This is the metering piston of an air-displacement pipette: 150 a year, room temperature, humid air, many thousands of strokes.

Heights are from the floor of the seal's seat. A 3 x 1.2 mm O-ring sits there in a 5 mm bore. Above, a carrier grips the piston in a 3 mm reamed hole, 10 mm deep, with a set screw. At the top of its travel the carrier's lower face is at +53.2 mm; from there it moves down 37 mm. The seal must still hold at the top. At the bottom, the piston must stay clear of a nozzle that ends at -39.3 mm. The barrel's bore is 3.3 mm.

Of the travel, 30 mm are used for metering and must move at least 200 µl. The piston is pushed through the O-ring at assembly, from either end. The carrier's guide takes all side load.

200 µl in 30 mm needs at least 6.67 mm². A diameter of 2.99 mm gives 7.02 mm², or 211 µl, and slips into the 3 mm hole. It leaves the O-ring 1.0 mm of radial room, which squeezes its cord by 16 %.

The seal rubs on this surface at every stroke, so it must be hard, smooth and rustproof. The piston is cut from 420 stainless rod and faced, hardened to about 50 HRC, ground to size and passivated.

Its length is 63 mm. At the top of travel the full diameter then just reaches the seat's floor, so the whole seal still bears on it. The carrier grips 9 mm. At the bottom the end stops 1.5 mm above the nozzle.

Both ends taper at 20 degrees a side over 0.8 mm, down to 2.4 mm, so that they open the O-ring instead of cutting it. Being alike, they also let the piston go in either way round. No groove or flat interrupts the ground surface.

CAD program (CadQuery, mm):

```python
"""Piston. Its lower end lies on z = 0, which at the top of its travel is 0.8 below the floor of the seal's seat."""

import math
import cadquery as cq

PISTON_D = 3
PISTON_UNDER = 0.01
PISTON_L = 63
SEAL_LEAD = 20
PISTON_LEAD = 0.8


def turned(profile):
    """Revolves a closed outline of (diameter, z) about z."""
    return (
        cq.Workplane("XZ")
        .polyline([(d / 2, z) for d, z in profile])
        .close()
        .revolve(360, (0, 0, 0), (0, 1, 0))
    )


SEAL_TAPER = 2 * math.tan(math.radians(SEAL_LEAD))
PISTON_END = PISTON_D - PISTON_UNDER - PISTON_LEAD * SEAL_TAPER

piston = turned([(0, 0), (PISTON_END, 0), (PISTON_D - PISTON_UNDER, PISTON_LEAD), (PISTON_D - PISTON_UNDER, PISTON_L - PISTON_LEAD), (PISTON_END, PISTON_L), (0, PISTON_L)])

result = piston
```
